Between a worm gearbox and the upright motor on top of it, one part must hold the motor shaft's fixed bearing and keep gear oil, pool water at 7 m depth and the winding apart. From the gearbox's top face, heights upward, the gearbox offers a 56 mm bore 20.5 deep, three M5 threads on an 80 mm circle and a 90 × 2.5 O-ring in its face; a 6004 bearing lies from -16 to -4, a 25 × 35 × 7 seal from -3.5 to 3.5, and the motor's jacket, 120 mm bore with three M5 screws on a 139 mm circle, starts at 24, with the stator at 34 and its winding, 104 mm across, reaching down to 19. The worm pushes the bearing with up to 1,070 N up or down and 750 N sideways, an M16 × 1.5 gland and a small plug socket on two M3 screws 12 mm apart must find room, and 150 are made a year.

The worm's thrust changes sign with travel, so the bearing needs a stop on both sides: a shoulder above it and a circlip groove below. Upward thrust reaches the gearbox through three M5 screws, about 360 N each.

All the fits are round, so I turn the part from 6061. A 55.95 mm spigot with an O-ring enters the gearbox and holds the oil. The upper spigot, 119.86 mm with its own O-ring, centres the jacket and stops 1 mm short of the stator.

Between them a 150 mm flange, 24 mm high, surrounds a 109 mm room for winding and leads. The gearbox screws stand on its 5 mm floor. There they lie between the spigot's ring and the face ring, out of reach of both oil and water.

The gland's thread goes in through a flat milled on the rim, 13.5 mm up. The M3 holes for the socket sit over the spigot's thick wall, because they run deeper than the floor.

The model, in build123d:

```python
"""End shield. The z axis is the motor shaft's, upward from the pool floor: the gearbox's top face lies at z = 136 (TOWER_TOP)."""

import math
from collections import namedtuple
from build123d import *

BELT_PITCH, WHEEL_TEETH, TRACK_LENGTH = 10, 50, 1350  # T10 belt
AXLE_Y = (TRACK_LENGTH - WHEEL_TEETH * BELT_PITCH) / 4
AXLE_Z = 82
SLIP = 0.14  # play of the large spigots
DOWN = (0, 0, -1)
PITCH = {3: 0.5, 4: 0.7, 5: 0.8, 6: 1.0, 8: 1.25, 10: 1.5, 12: 1.75}
CLEAR = {3: 3.4, 4: 4.5, 5: 5.5, 6: 6.6, 8: 9.0}
Holes = namedtuple("Holes", "kind d depth points way blind pitch sink", defaults=(DOWN, False, 0, 0))


def tapped(d, depth, points, way=DOWN, blind=True, pitch=None):
    return Holes("tap", d, depth, points, way, blind, pitch or PITCH[d])


def clearance(d, depth, points, way=DOWN):
    return Holes("drill", CLEAR[d], depth, points, way)


def core_drill(h):
    return round(h.d - h.pitch + 0.001, 1) if h.kind == "tap" else h.d


def drilled_depth(h):
    return h.depth + 3 * h.pitch * h.blind


def polar(r, angle, centre=(0, 0)):
    return centre[0] + r * math.cos(math.radians(angle)), centre[1] + r * math.sin(math.radians(angle))


def bolt_circle(d, count, z, first=0, centre=(0, 0)):
    return [(*polar(d / 2, first + 360 * k / count, centre), z) for k in range(count)]


def outline(points):
    """A face through (u, v) corners; a third number chamfers the corner or, if negative, rounds it."""
    if sum(p[0] * q[1] - q[0] * p[1] for p, q in zip(points, points[1:] + points[:1])) < 0:
        points = points[::-1]
    with BuildSketch() as sketch:
        Polygon(*[p[:2] for p in points], align=None)
        for u, v, edge in (p for p in points if len(p) == 3):
            corner = sketch.vertices().sort_by_distance((u, v, 0))[0]
            chamfer(corner, edge) if edge > 0 else fillet(corner, -edge)
    return sketch.sketch


def half_section(profile):
    """The section of a round piece, from corners given as (diameter, z)."""
    return Plane.XZ * outline([(d / 2, *rest) for d, *rest in profile])


def turned(profile):
    with BuildPart() as piece:
        revolve(half_section(profile), Axis.Z)
    return piece.part


def groove(d, root, z0, z1):
    return [(d, z0), (root, z0), (root, z1), (d, z1)]


def ring_groove(bore, z, cord=3.0, d=None):
    """For a static O-ring on a spigot: 20% squeeze."""
    return groove(d or bore - 0.05, bore - 1.6 * cord, z - cord * 2 / 3, z + cord * 2 / 3)


def cutters(*tables):
    """The room that drills, taps and countersinks leave."""
    rooms = []
    for h in tables:
        core, deep = core_drill(h), drilled_depth(h)
        mouth = [(0, -0.01), (h.sink, -0.01), (h.sink, 0), (h.d, (h.sink - h.d) / 2)] if h.sink else [(0, -0.01), (h.d, -0.01)]
        if not h.blind:
            end = [(h.d, h.depth + 0.01), (0, h.depth + 0.01)]
        else:
            end = [(h.d, h.depth), (core, h.depth)] * (h.kind == "tap") + [(core, deep), (0, deep + 0.18 * core)]
        room = turned(mouth + end)
        rooms += [Plane(p, z_dir=h.way).location * room for p in h.points]
    return rooms


DECK_THICK = 12
FOOT_SCREWS = [(x, y) for x in (-54, 54) for y in (77, 97)]
DOWEL = (8, 24)
FOOT_DOWELS = [(-30, 80), (30, 80)]
SENSOR_SCREWS_Y = 280
SENSOR_SCREWS_X = (-9, 9)


def flat(distance, angle, z0, z1):
    """What is milled off a rim to seat a gland or nipple."""
    return Rot(0, 0, angle) * Solid.make_box(30, 140, z1 - z0, Plane((distance, -70, z0)))


WORM_MODULE = 2.5
WORM_WHEEL_TEETH = 30
WORM_PITCH_D = 31
WORM_CENTRES = (WORM_PITCH_D + WORM_MODULE * WORM_WHEEL_TEETH) / 2
TOWER_TOP = 136
SHIELD_SPIGOT = 56
SHIELD_FOOT = 116
SHIELD_CIRCLE = 80
FOOT_THICK = 14
CLUTCH_GLAND_X, PLUG_Y, REAR_ANODES = 53, 248, [(-78, 88), (78, 88)]
MOTOR_STATOR = 120
MOTOR_STACK = (170, 220)
MOTOR_FLANGE = 150
MOTOR_CIRCLE = 139
SHIELD_FLOOR = 141
SHIELD_RIM = 160
MOTOR_BEARINGS = (120, 226)
MOTOR_SEAL = 132.5
MOTOR_GLAND_ANGLE, MOTOR_GLAND_Z, MOTOR_GLAND_FLAT = -30, 149.5, 73
SOCKET_Y, SOCKET_SCREWS = 33, [(-6, -10), (6, -10)]  # of the drive motor's plug, on the end shield's floor
TOWER_AT, TOWER_HIGH = (0, -WORM_CENTRES), TOWER_TOP - AXLE_Z
GEAR_TOP_HOLES = [
    tapped(5, 12, bolt_circle(SHIELD_CIRCLE, 3, TOWER_HIGH, 30, TOWER_AT)),
    tapped(12, 9, [(s * CLUTCH_GLAND_X, PLUG_Y - AXLE_Y, TOWER_HIGH) for s in (1, -1)], pitch=1.5),
    tapped(10, 11, [(0, PLUG_Y - AXLE_Y, TOWER_HIGH)], pitch=1),
    Holes("drill", 6, 44, [(0, PLUG_Y - AXLE_Y, TOWER_HIGH)]),
    clearance(8, FOOT_THICK, [(x, y - AXLE_Y, FOOT_THICK) for x, y in FOOT_SCREWS]),
    tapped(6, FOOT_THICK, [(x, y - AXLE_Y, FOOT_THICK) for x, y in REAR_ANODES], blind=False),
    tapped(5, DECK_THICK, [(x, SENSOR_SCREWS_Y - AXLE_Y, 0) for x in SENSOR_SCREWS_X], blind=False),
    Holes("ream", DOWEL[0], FOOT_THICK, [(x, y - AXLE_Y, FOOT_THICK) for x, y in FOOT_DOWELS[:1]]),
    Holes("drill", 6, 34, [(s * CLUTCH_GLAND_X, PLUG_Y - AXLE_Y, TOWER_HIGH) for s in (1, -1)])]  # all in the gearbox; only the first row, for the end shield's screws, is used here
SHIELD_RINGS = (128, SHIELD_RIM + 4.5)
END_SHIELD = [(42, SHIELD_FOOT, 0.5), (SHIELD_SPIGOT - 0.05, SHIELD_FOOT, 1), *ring_groove(SHIELD_SPIGOT, SHIELD_RINGS[0]), (SHIELD_SPIGOT - 0.05, TOWER_TOP), (MOTOR_FLANGE, TOWER_TOP, 0.5),
              (MOTOR_FLANGE, SHIELD_RIM, 0.5), (MOTOR_STATOR - SLIP, SHIELD_RIM), *ring_groove(MOTOR_STATOR, SHIELD_RINGS[1], d=MOTOR_STATOR - SLIP), (MOTOR_STATOR - SLIP, MOTOR_STACK[0] - 1, 1), (109, MOTOR_STACK[0] - 1),
              (109, SHIELD_FLOOR), (27, SHIELD_FLOOR), (27, MOTOR_SEAL + 7), (35, MOTOR_SEAL + 7), (35, MOTOR_BEARINGS[0] + 12, 0.3), (42, MOTOR_BEARINGS[0] + 12),
              *groove(42, 44.5, MOTOR_BEARINGS[0], MOTOR_BEARINGS[0] - 1.85)]
SHIELD_SCREWS = [(x, y + WORM_CENTRES, SHIELD_FLOOR) for x, y, _ in GEAR_TOP_HOLES[0].points]
SHIELD_HOLES = [clearance(5, SHIELD_FLOOR - TOWER_TOP, SHIELD_SCREWS), tapped(5, 12, bolt_circle(MOTOR_CIRCLE, 3, SHIELD_RIM, 30))]
SOCKET_HOLES = [tapped(3, 6, [(x, y + SOCKET_Y, SHIELD_FLOOR) for x, y in SOCKET_SCREWS])]
SHIELD_GLAND = [tapped(16, MOTOR_GLAND_FLAT - 53, [(*polar(MOTOR_GLAND_FLAT, MOTOR_GLAND_ANGLE), MOTOR_GLAND_Z)], (*polar(-1, MOTOR_GLAND_ANGLE), 0), False, 1.5)]

with BuildPart() as shield:
    revolve(half_section(END_SHIELD), Axis.Z)
    add(flat(MOTOR_GLAND_FLAT, MOTOR_GLAND_ANGLE, TOWER_TOP, SHIELD_RIM), mode=Mode.SUBTRACT)
    add(cutters(*SHIELD_HOLES, *SOCKET_HOLES, *SHIELD_GLAND), mode=Mode.SUBTRACT)

result = shield.part
```
